- Sends the light of a flat LED forward through a round glass, in the dry inside of an underwater lamp.
- Datum: lamp axis; z = 0 is the glass's inner face, z away from the glass, in mm.
- Lamp body: bore 25.8, floor at z 8. In front the bore widens to 29.6 down to z 1.15, for a seal ring of 26 mm inner diameter.
- LED: a disc 14 across, its light-giving face at z 6.5, 24 W. It lies on a soft, self-adhesive thermal pad and has to stay in place.
- Two 1 mm wires come from the floor at radius 10 to the LED's edge.
- Clear opening ahead of the glass: 24.6.
- At 100 m depth the water presses the seal ring inward with 1 N/mm². The ring's step has no inner wall, so this part has to back the ring. No other outside load; warm, dry air.
- 6,000 a year.

With only 6.5 mm between glass and LED, a plain cone is enough: 8 mm at the LED, 24 mm at the front, just inside the 24.6 mm opening. I turn it from 6061-T6 and polish the metal itself, so there is no plated layer to peel beside a 24 W source.

The front rim is 25.6 mm across and centres the part in the 25.8 mm bore with 0.1 mm all round. It also stands inside the seal ring and backs it against the water: 1 N/mm² on a ring 1.15 mm high, at a radius of 12.8 mm, puts 15 N round a rim of 3.6 mm² section. That is 4 N/mm², very little for 6061-T6. It stops 0.2 mm short of the glass, so the glass closes on its seal and not on the reflector.

At the back a narrow foot, 8 to 11.2 mm across, stands on the LED's face. The pad's adhesive holds the disc, and the foot lets it lift by no more than 0.2 mm. Behind the rim the outside slopes in parallel to the cone, which leaves the wires their room and the wall about 1.3 mm.

The part in FreeCAD (millimetres):

```python
"""Lamp reflector."""

import FreeCAD as App
import Part
from FreeCAD import Vector

LAMP_ROOM = (25.8, 8)


def turned(*points):
    """A solid of revolution from (radius, height) corners."""
    corners = [Vector(r, 0, z) for r, z in points]
    profile = Part.Face(Part.makePolygon(corners + corners[:1]))
    return profile.revolve(Vector(0, 0, 0), Vector(0, 0, 1), 360)


LED_SIZE = (14, 1.3)
LED_PAD = 0.2
LED_SEAT = LAMP_ROOM[1] - LED_PAD


def reflector_outline(low=0.2):
    rim, foot = LAMP_ROOM[0] / 2 - 0.1, LED_SEAT - LED_SIZE[1]
    return [(12, low), (rim, low), (rim, low + 1.8), (rim - 1.1, low + 1.8), (5.6, foot), (4, foot), (4, foot - 0.4)]


reflector = turned(*reflector_outline())

result = reflector
Part.show(result)
```
